When a child lays a small pump cylinder into an open toy case, this part keeps it there. Measured from the cylinder's axis, with the open side up: the cylinder is 10 mm across and has two flat wings reaching 7.8 mm either side, 6 mm long along the axis, with upper faces at 0.75 mm. The wings lie in slots 6.3 mm wide, whose walls rise to 2 mm. Hexagon sockets, 3.17 mm across flats and more than 6 mm deep, open upward at 16.3 mm either side, 2 mm below the axis. Once the case is shut, ledges stand 2.45 mm above the axis from 15.3 mm outward. The slots take the pump's 3 N along the axis. A thumb must be enough to fit it, about 20 N a side; the place gets splashed. Yearly need: 100,000.

The slots already hold the cylinder lengthwise, so all that is left is to stop it lifting. A strap of ABS, 1.5 mm thick, lies on both wings and arches over the cylinder. It is about 5.5 mm wide, so that it drops between the slot walls. The arch has a radius of 5.2 mm inside and 6.7 mm outside, which leaves 0.2 mm of play around the cylinder. With the cylinder's own 5 mm radius it would have none: moulded just 0.1 mm narrower across than the cylinder, it would stop 0.28 mm above the wings unless forced, which is more than the 0.2 mm left under the ledges.

Two round pegs, 3.2 mm in diameter, go into the hexagon sockets. They touch only the six flats and are 0.03 mm tight, which a thumb can manage; a full round fit would vary far more with moulding tolerance. Each peg is straight for the 2 mm inside the socket's mouth, where it grips, and tapers below that to find its way in.

So light a fit could creep loose with vibration. The strap's flat ends therefore finish 0.2 mm under the case's ledges, which catch them when the case is shut. The arch is open underneath, so the part moulds in a plain two-part tool.

CAD program (build123d, mm):

```python
"""Cylinder holder."""

import functools
import math
from build123d import *

WALL = 1.5
DRAFT = 0.6  # degrees, on ribs, posts and bores
GAP = 0.2  # play between the arch and the cylinder, so that the strap lies on the wings
SIDES = (1, -1)
PEG_D = 3.2
PEG_L = 5.5
PEG_BAND = 2
PUMP_Y = 7.5
CYLINDER_D = 10
WING_L = 6
WING_T = 1.5
STRAP_PEG_X = 16.3
STRAP_POST_TOP = 5.5
ON_BASE = (Align.CENTER, Align.CENTER, Align.MIN)


def rising(x, z, root, top):
    return Plane(origin=(x, root, z), x_dir=(1, 0, 0), z_dir=(0, math.copysign(1, top - root), 0))


def post(x, z, d, root, top, draft=DRAFT, mode=Mode.ADD):
    """A round post, or a cored hole: d across at its top, and wider toward its root."""
    high = abs(top - root)
    with Locations(rising(x, z, root, top)):
        if draft:
            Cone(d / 2 + high * math.tan(math.radians(draft)), d / 2, high, align=ON_BASE, mode=mode)
        else:
            Cylinder(d / 2, high, align=ON_BASE, mode=mode)


def rib(x, z, w, h, root, top, r=0, draft=DRAFT, mode=Mode.ADD):
    """A rib, or a pocket: w (along x) by h (along z) at its top, and wider toward its root."""
    high = abs(top - root)
    grow = high * math.tan(math.radians(draft))
    with BuildSketch(rising(x, z, root, top), mode=Mode.PRIVATE) as foot:
        if r:
            RectangleRounded(w + 2 * grow, h + 2 * grow, r + grow)
        else:
            Rectangle(w + 2 * grow, h + 2 * grow)
    extrude(foot.sketch, amount=high, taper=draft, mode=mode)


def peg(x, z, d, root, mouth, tip):
    """A peg that is straight where it grips, just inside its socket's mouth, and tapers to a lead-in."""
    if root > mouth:
        post(x, z, d, root, mouth)
    post(x, z, d, mouth, mouth - PEG_BAND, draft=0)
    high = mouth - PEG_BAND - tip
    post(x, z, d - 2 * high * math.tan(math.radians(6)), mouth - PEG_BAND, tip, draft=6)


@functools.cache
def make_cylinder_holder():
    """An arched strap that holds the cylinder's wings down; +y is up, and the cylinder's axis runs along z at y = PUMP_Y"""
    under = PUMP_Y + WING_T / 2
    with BuildPart() as holder:
        with BuildSketch() as section:
            with Locations((0, PUMP_Y)):
                Circle(CYLINDER_D / 2 + GAP + WALL)
            with Locations((0, under + WALL / 2)):
                Rectangle(2 * STRAP_PEG_X + 4, WALL)
            with Locations((0, under)):
                Rectangle(50, 20, align=(Align.CENTER, Align.MIN), mode=Mode.INTERSECT)
            with Locations((0, PUMP_Y)):
                Circle(CYLINDER_D / 2 + GAP, mode=Mode.SUBTRACT)
            fillet(section.vertices().filter_by(lambda v: abs(v.Y - under - WALL) < 0.01 and abs(v.X) < CYLINDER_D), 2)
        extrude(amount=WING_L, both=True)
        rib(0, 0, 2 * STRAP_PEG_X + 3.7, WING_L - 0.5, under - 1, PUMP_Y + 7, r=1.2, mode=Mode.INTERSECT)
        for s in SIDES:
            peg(s * STRAP_PEG_X, 0, PEG_D, under, STRAP_POST_TOP, STRAP_POST_TOP - PEG_L)
    return holder.part


result = make_cylinder_holder()
```
